A touchscreen is pushed into a door from the front and has to be held from behind. The door swings, and technicians press on the screen.

- Door panel: 1.5 mm sheet with a 131 × 79 mm cut-out.
- Screen: its bezel rests on the door's front face. Its body is 130 mm wide and 78 mm high and reaches 32 mm behind that front face.
- Its back has two M4 threads, 9 mm deep, at 40 mm left and right of centre.
- A plug socket on the back begins 20 mm above centre and must stay free.
- The screen weighs 275 g. It must sit without rattling and come out with a screwdriver or key.
- Quantity: 60 a year.

The screen's own threads can pull it against the door if something bridges the cut-out. A U of 1.5 mm DC01, laser cut, bent and zinc plated, does this with two bends.

The U is 138 mm wide outside and 135 inside. It clears the 130 mm body by 2.5 mm a side, and its legs land on solid door beyond the cut-out. It is 30 mm high, so it ends 15 mm above centre, 5 mm short of the socket.

The legs are 32.5 mm long, which leaves 0.5 mm between the back of the U and the screen. The two screws close that gap and bend the back like a spring. The screen holds the back flat between the screws, so only the 27.5 mm from each screw to its leg can bend. If the sheet stayed elastic, that would take about 130 N at each leg and some 370 MPa at the holes. DC01 yields at 140 to 280 MPa, so the back takes a small set there when the screws are first tightened. Even the softest sheet then still presses with some 50 N at each leg and keeps about 0.2 mm of spring, which is ample for a 275 g screen and keeps the screws tight. The 4.5 mm holes leave room to line up with the threads.

The part in CadQuery (millimetres):

```python
"""Screen clamp."""

import cadquery as cq

SKIN = 1.5
CLAMP_GAP = 0.5  # between the back of the clamp and the screen, so that the screws draw it tight
SCREEN_BODY = (130, 78, 32)
SCREEN_SCREW = 40
CLEARANCE = {3: 3.4, 4: 4.5, 5: 5.5, 6: 6.6, 8: 9}


def channel(width, depth, t, length):
    """A U whose back lies at 0 and whose legs hang down."""
    outside = (
        cq.Workplane("XY")
        .box(width, length, depth, centered=(True, True, False))
        .translate((0, 0, -depth))
        .edges("|Y and >Z")
        .fillet(2 * t)
    )
    inside = (
        cq.Workplane("XY")
        .box(width - 2 * t, length, depth - t, centered=(True, True, False))
        .translate((0, 0, -depth))
        .edges("|Y and >Z")
        .fillet(t)
    )
    return outside.cut(inside)


clamp = (
    channel(SCREEN_BODY[0] + 8, SCREEN_BODY[2] + CLAMP_GAP, SKIN, 30)
    .faces(">Z")
    .workplane(origin=(0, 0, 0))
    .pushPoints([(-SCREEN_SCREW, 0), (SCREEN_SCREW, 0)])
    .hole(CLEARANCE[4], SKIN)
)

result = clamp
```
